Two of these arms steer a 100 x 1.6 mm circuit card into a socket and hold it there. There is money for one tool, but the opposite side is a mirror image.

Datum: the arm's seat on its corner block; x forward, y outward from the block's middle, z up from the socket's axis.
- Block: a tenon 3 mm long, 6 mm high, y -5 to 5, with holes for 2.5 mm screws at y ±2.5. Its outer end locates the arm.
- Socket: an ear 9.6 mm high, reaching out to y 0.3, seats at x 5 and shares the inner screw. The socket's face is at x 11.
- The outer screw is 2.5 x 8, head 4.2 mm wide and 1.7 mm high, driven from the front after the arm is on.
- Card: edge at y 5, mid-plane at z -4; its pins stand 7 mm ahead of it.

Expect 50 N knocks at the tip, and wiping with isopropanol. Quantity: 2,000 a year.

One tool for two mirrored sides means an arm symmetric about z 0, turned over for the other side. It therefore has card grooves at z -4 and +4.

PBT-GF30 takes up little moisture, so the grooves keep their size, and it stands isopropanol. The mould draws across the grooves; a side core forms the seat.

Grooves are 2.0 mm wide with floors at y 5.2, 0.2 mm beyond the card's edge. The arm is 29 mm long with a 2 mm flared mouth, so the card runs 9 mm in straight groove before its pins reach the socket.

The foot is 5 mm thick, with a mortise that stops on the tenon's outer end. Two gussets, 10 mm apart, pass the ear between them. A shallow middle groove admits the screwdriver, and a 10.5 mm long hollow takes the screw.

The back is cored, leaving a 2.0 mm web. If that web alone took a 50 N knock where the gussets end, it would see 50 x 10.5 / 8.8 = 60 MPa, which this plastic stands.

The part in CadQuery (millimetres):

```python
"""Guide arm."""

from math import cos, radians, tan
import cadquery as cq

ROWS_OVER_CARD = 3.2
FIXING = 85
CLEAR_D = 2.8
BOARD_W = 100
BOARD_T = 1.6
BLOCK = 10
BLOCK_Y = (BOARD_W - BLOCK) / 2
FIX_Y = BLOCK_Y - FIXING / 2  # the socket's screw lies so far inboard of the block's middle, the arm's so far outboard
TENON_L = 3
TENON_H = 6
TENON_PLAY = 0.1
DRAFT = 0.5  # of blocks and arms
ARM_L, ARM_H, ARM_OUT, ARM_FACE = 29, 13.2, 9, 2.8
FOOT_T, FOOT_IN, FOOT_LAND, GUSSET_END = 5, 5.4, 0.5, 18.5
GROOVE_W, GROOVE_FLOORS = 2, 100.4
GROOVE_PITCH, FLOOR_Y = ROWS_OVER_CARD + BOARD_T / 2, GROOVE_FLOORS / 2 - BLOCK_Y
MIDDLE_W, MIDDLE_DEPTH = 2.5, 1.1  # the middle groove passes the screwdriver and is too shallow for a card, depth
SCREW_ROOM_D, SCREW_ROOM_L, SCREW_ROOM_END = 4.4, 10.5, 0.5  # where the arm's screw is laid in
FLARE_L, FLARE_ANGLE, ARM_EDGE_R = 2, 15, 0.4
ARM_WALL, RECESS_DEPTH, RECESS_DRAFT = 2, 1.8, 3
SIDES = (1, -1)


def drafted(y, z, height, angle):
    """Corners of a section of the arm that runs inward from y and widens by the angle."""
    spread = (y + FOOT_IN) * tan(radians(angle))
    return [(y, z - height / 2), (y, z + height / 2), (-FOOT_IN, z + height / 2 + spread), (-FOOT_IN, z - height / 2 - spread)]


grooves = [(ARM_FACE + MIDDLE_DEPTH, 0, MIDDLE_W), *[(FLOOR_Y, s * GROOVE_PITCH, GROOVE_W) for s in SIDES]]
arm = (
    cq.Workplane("YZ")
    .polyline(drafted(ARM_OUT, 0, ARM_H, -DRAFT))
    .close()
    .extrude(ARM_L)
    .edges("|X")
    .fillet(ARM_EDGE_R)
)

# Slope of the gussets and face of the rail
slope = (
    cq.Workplane("XY")
    .polyline([(FOOT_T, FOOT_LAND - FOOT_IN), (FOOT_T, -FOOT_IN), (ARM_L, -FOOT_IN), (ARM_L, ARM_FACE), (GUSSET_END, ARM_FACE)])
    .close()
    .extrude(ARM_H, both=True)
)
arm = arm.cut(slope)

# Pocket for the socket's ear and three grooves, then their flared mouths
for y, z, width in [(ARM_FACE, 0, 2 * GROOVE_PITCH), *grooves]:
    arm = arm.cut(
        cq.Workplane("YZ").workplane(offset=FOOT_T).polyline(drafted(y, z, width, DRAFT)).close().extrude(ARM_L)
    )
flare = FLARE_L * tan(radians(FLARE_ANGLE))  # growth of the floor and of each side, square to them
flare_w = 2 * flare * (1 / cos(radians(DRAFT)) - tan(radians(DRAFT)))  # growth of the floor's width
for y, z, width in grooves:
    arm = arm.cut(
        cq.Workplane("YZ")
        .workplane(offset=ARM_L - FLARE_L)
        .polyline(drafted(y, z, width, DRAFT))
        .close()
        .workplane(offset=FLARE_L)
        .polyline(drafted(y + flare, z, width + flare_w, DRAFT))
        .close()
        .loft(ruled=True)
    )

# Mortise, whose end sets the grooves' distance; screw holes, and room in the rail for the outer screw
mortise = cq.Workplane("YZ").polyline(drafted(BLOCK / 2, 0, TENON_H + TENON_PLAY, 0)).close().extrude(TENON_L)
screw_holes = cq.Workplane("YZ").pushPoints([(s * FIX_Y, 0) for s in SIDES]).circle(CLEAR_D / 2).extrude(FOOT_T)
screw_room = (
    cq.Workplane("XY", origin=(FOOT_T, FIX_Y, 0))
    .polyline([(0, 0), (SCREW_ROOM_L + SCREW_ROOM_END, 0), (SCREW_ROOM_L, SCREW_ROOM_D / 2), (0, SCREW_ROOM_D / 2)])
    .close()
    .revolve(360, (0, 0, 0), (1, 0, 0))
)
arm = arm.cut(mortise).cut(screw_holes).cut(screw_room)

# The rail's back is cored out
recess = (
    cq.Workplane("XZ", origin=(ARM_L / 2, ARM_OUT, 0))
    .placeSketch(cq.Sketch().rect(ARM_L - 2 * ARM_WALL, ARM_H - 2 * ARM_WALL).vertices().fillet(ARM_WALL / 2))
    .extrude(RECESS_DEPTH, taper=RECESS_DRAFT)
)
result = arm.cut(recess)
```
